- Upper housing of a water rotor in a pool cleaner. It also carries the hose swivel, and must lift away with the cleaner's top cover.
- Datum, mm: the rotor's axis at mid-width; y rearward, z up.
- Rotor: 56 wide, vanes reaching 37.7 ahead and folding to 30 behind; its sleeves, 13.9 across, pass out through both sides.
- Lower chamber: top edge at z 6, inside y −39 to 30, x ±28.7, walls 2.6. Each side wall has a slot for the rotor's sleeve, open at the top and 14.8 wide there.
- Top cover: four screw bosses face down at x ±17; two at y −55.6, z 28.5, two at y 42.4, z 50.5.
- Swivel: centred at y −7.1, z 62.5, leaning 7° forward. A 54 mm ring lies on top, a 38 mm journal runs 8 deep, and a 46 mm keeper sits below it.
- Suction inside up to 24 kPa; chlorinated water with grit. 50,000 a year.

Vault, neck and hangers in one moulding keep the number of leaks down. ABS holds its size in water and is stiff enough for the suction.

The vault has an inside radius of 35 mm, centred 4.5 mm ahead of the rotor's axis, so the vanes open in front and fold behind. Its wall is 2.6 mm. Where the rotor's sleeves pass out, the edge stands 0.35 mm off them to limit leakage.

The neck leans 7 degrees, so I draw the whole piece from its mould along that axis. The journal's bore is 38.4 mm, which lets the hose turn freely.

Two webbed shelves take the four screws, and the housing comes away with the top cover. Lips with 0.2 mm of play centre it on the chamber as it comes down. No clamp is needed there: 24 kPa over 57 × 69 mm presses it down with 94 N.

The part in CadQuery (millimetres):

```python
"""Turbine cover. Built about the swivel's axis, from the top of its neck. It hangs in the cover, and comes off the turbine with it.

Places are first given in the cleaner's frame, in which the rotor's axis lies at y -3.87, z 90.
"""

import math
import cadquery as cq

WALL = 2.5
DRAFT = 1.0
FINE_DRAFT = 0.6
REAR_R = 50.5
BAND, RIB_HEIGHT = 3, 8
REAR = (52, REAR_R + BAND + RIB_HEIGHT)  # axles as (y, z)
MODULE = 1
ADDENDUM = 0.8
PINION = 12
IDLER = 30
COUPLING = 30
OUTER_RING = 88
PINION_R = MODULE * PINION / 2 + ADDENDUM
GEAR_Z = 90  # height of all gear axes
CROSS_Y = REAR[0] + math.sqrt((MODULE * (OUTER_RING - PINION) / 2) ** 2 - (GEAR_Z - REAR[1]) ** 2)
IDLER_2_Y = CROSS_Y - MODULE * (COUPLING + IDLER) / 2
IDLER_1_Y = IDLER_2_Y - MODULE * IDLER
TURBINE_Y = IDLER_1_Y - MODULE * (IDLER + PINION) / 2
TURBINE_W = 56
CHAMBER_Y = (TURBINE_Y - 39, TURBINE_Y + 30)  # wide flow side, narrow return side
CHAMBER_X, CHAMBER_Z, CHAMBER_WALL = TURBINE_W / 2 + 0.7, 96, 2.6
DOME_Y = sum(CHAMBER_Y) / 2
DOME_R = math.hypot(DOME_Y - CHAMBER_Y[0], CHAMBER_Z - GEAR_Z)
DOME_SHELVES, DOME_SHELF_X, DOME_SCREW_X = [(-59.5, 116), (38.5, 138)], 23, 17  # by which it hangs in the cover, as (y, z) under the screws' heads
DOME_SCREWS = [(x, y, z) for y, z in DOME_SHELVES for x in (-DOME_SCREW_X, DOME_SCREW_X)]
SCREW_HOLE_D = 3.9
SWIVEL_AT, SWIVEL_LEAN = (0, -11, 152.5), 7
NECK_D = 54
NECK_L = 8
CONE_D = 38
SWIVEL = cq.Location(cq.Vector(*SWIVEL_AT), cq.Vector(1, 0, 0), SWIVEL_LEAN)


def slope(degrees):
    return math.tan(math.radians(degrees))


def both_sides(points):
    """Points (x, ...) and their mirror images, in order from -x to +x."""
    return [(-p[0], *p[1:]) for p in points[::-1]] + list(points)


def dome(inset):
    """The turbine cover's vault, in the cleaner's frame."""
    r, x = DOME_R - inset, CHAMBER_X - inset
    flanks = (
        cq.Workplane("XZ")
        .polyline(both_sides([(x + 0.05, CHAMBER_Z - 4), (x - 0.35, 135)]))
        .close()
        .extrude(60, both=True)
    )
    return cq.Workplane("YZ").moveTo(DOME_Y, GEAR_Z).circle(r).extrude(x + 1, both=True).intersect(flanks)


def dome_bracket(y, z):
    """The foot of a wall that rises beside the vault, its top, and the tip of the shelf that turns outward from there, as (y, z) on their outer faces."""
    way = math.copysign(1, y)
    foot = CHAMBER_Y[way > 0] + way * (CHAMBER_WALL + 2.5 + WALL)
    return [(foot, CHAMBER_Z), (foot + (z - CHAMBER_Z) * slope(way * DRAFT - SWIVEL_LEAN), z), (y + way * 5, z)]


def dome_width(half):
    """All within half of the middle at the turbine cover's flange, with draft."""
    return (
        cq.Workplane("XZ", origin=(0, 60, 0))
        .polyline(both_sides([(half, CHAMBER_Z - 1), (half - 50 * slope(FINE_DRAFT), CHAMBER_Z + 49)]))
        .close()
        .extrude(130)
    )


y0, y1 = CHAMBER_Y
up = cq.Plane(SWIVEL).zDir
back = WALL * slope(SWIVEL_LEAN)
x = CHAMBER_X + CHAMBER_WALL

above = cq.Workplane("XY", origin=(0, 0, CHAMBER_Z)).box(200, 200, 100, centered=(True, True, False))
flange = (
    cq.Workplane("YZ")
    .polyline([
        (y0 - CHAMBER_WALL, CHAMBER_Z),
        (y1 + CHAMBER_WALL + 0.4, CHAMBER_Z),
        (y1 + CHAMBER_WALL + 0.4 - back, CHAMBER_Z + WALL),
        (y0 - CHAMBER_WALL - back, CHAMBER_Z + WALL),
    ])
    .close()
    .extrude(x - 0.4, both=True)
)
hood = dome(-CHAMBER_WALL).intersect(above).union(flange)

for y, z in DOME_SHELVES:
    way, (foot, knee, tip) = math.copysign(1, y), dome_bracket(y, z)
    bracket = (
        cq.Workplane("YZ")
        .polyline([
            foot, knee, tip,
            (tip[0] - back, z + WALL),
            (knee[0] - way * WALL - back, z + WALL),
            (foot[0] - way * WALL - back, CHAMBER_Z + WALL),
            (DOME_Y, CHAMBER_Z + WALL),
            (DOME_Y, CHAMBER_Z),
        ])
        .close()
        .extrude(30, both=True)
        .intersect(dome_width(DOME_SHELF_X))
    )
    web = (
        cq.Workplane("YZ")
        .polyline([(foot[0] - way, CHAMBER_Z + 1), (knee[0] - way, z), (DOME_Y, z), (DOME_Y, CHAMBER_Z + 1)])
        .close()
        .extrude(2, both=True)
        .intersect(dome_width(1.15))
    )
    hood = hood.union(bracket).union(web)

# lips that centre it on the chamber
lip = [(x - 1, 0), (x + 0.2, 0), (x + 0.25, -3), (x + 1.1, -4.5), (x + 2.2, -4.5), (x + 2.3, WALL), (x - 1, WALL)]
lean_side = cq.Plane(origin=(0, 0, CHAMBER_Z + 6), xDir=up.cross(cq.Vector(1, 0, 0)), normal=(1, 0, 0))
lip_length = (
    cq.Workplane(lean_side)
    .polyline([(y0 + 2, 0), (y0 + 24, 0), (y0 + 24 - 20 * slope(DRAFT), -20), (y0 + 2 + 20 * slope(DRAFT), -20)])
    .close()
    .extrude(40, both=True)
)
for hand in (-1, 1):
    hood = hood.union(
        cq.Workplane("XZ")
        .polyline([(hand * u, CHAMBER_Z + v) for u, v in lip])
        .close()
        .extrude(50)
        .intersect(lip_length)
    )

neck = PINION_R + 0.5
tongue = [
    (TURBINE_Y - neck + 0.7, GEAR_Z + 2.6),
    (TURBINE_Y + neck - 0.1, GEAR_Z + 2.6),
    (TURBINE_Y + neck, CHAMBER_Z + 1),
    (TURBINE_Y - neck + 0.1, CHAMBER_Z + 1),
]
for hand in (-1, 1):
    hood = hood.union(
        cq.Workplane("YZ", origin=(hand * (CHAMBER_X + 0.1), 0, 0))
        .polyline(tongue)
        .close()
        .extrude(hand * (CHAMBER_WALL - 0.5))
    )
hood = hood.cut(cq.Workplane("YZ").moveTo(TURBINE_Y, GEAR_Z).circle(neck).extrude(40, both=True))

for x, y, z in DOME_SCREWS:
    across = cq.Plane(origin=(x, y, z + 1), xDir=(1, 0, 0), normal=up)
    hood = hood.cut(cq.Workplane(across).circle((SCREW_HOLE_D + 0.4) / 2).extrude(3, both=True))

r, bore, foot = NECK_D / 2, CONE_D / 2 + 0.2, -46
collar = (
    cq.Workplane("XZ")
    .polyline([(0, 0), (r, 0), (r + 0.5, foot), (0, foot)])
    .close()
    .revolve(360, (0, 0, 0), (0, 1, 0))
    .faces(">Z")
    .edges()
    .fillet(0.6)
)
hollow = (
    cq.Workplane("XZ")
    .polyline([
        (0, 1),
        (bore + 0.1, 1),
        (bore, -NECK_L),
        (bore + 2.2, -NECK_L),
        (bore + 2.3, -WALL),
        (r - WALL, -WALL),
        (r - WALL + 0.5, foot - 1),
        (0, foot - 1),
    ])
    .close()
    .revolve(360, (0, 0, 0), (0, 1, 0))
)
cover = (
    cq.Workplane(obj=hood.val().moved(SWIVEL.inverse))
    .union(collar)
    .cut(cq.Workplane(obj=dome(0).val().moved(SWIVEL.inverse)))
    .cut(hollow)
)

result = cover
```
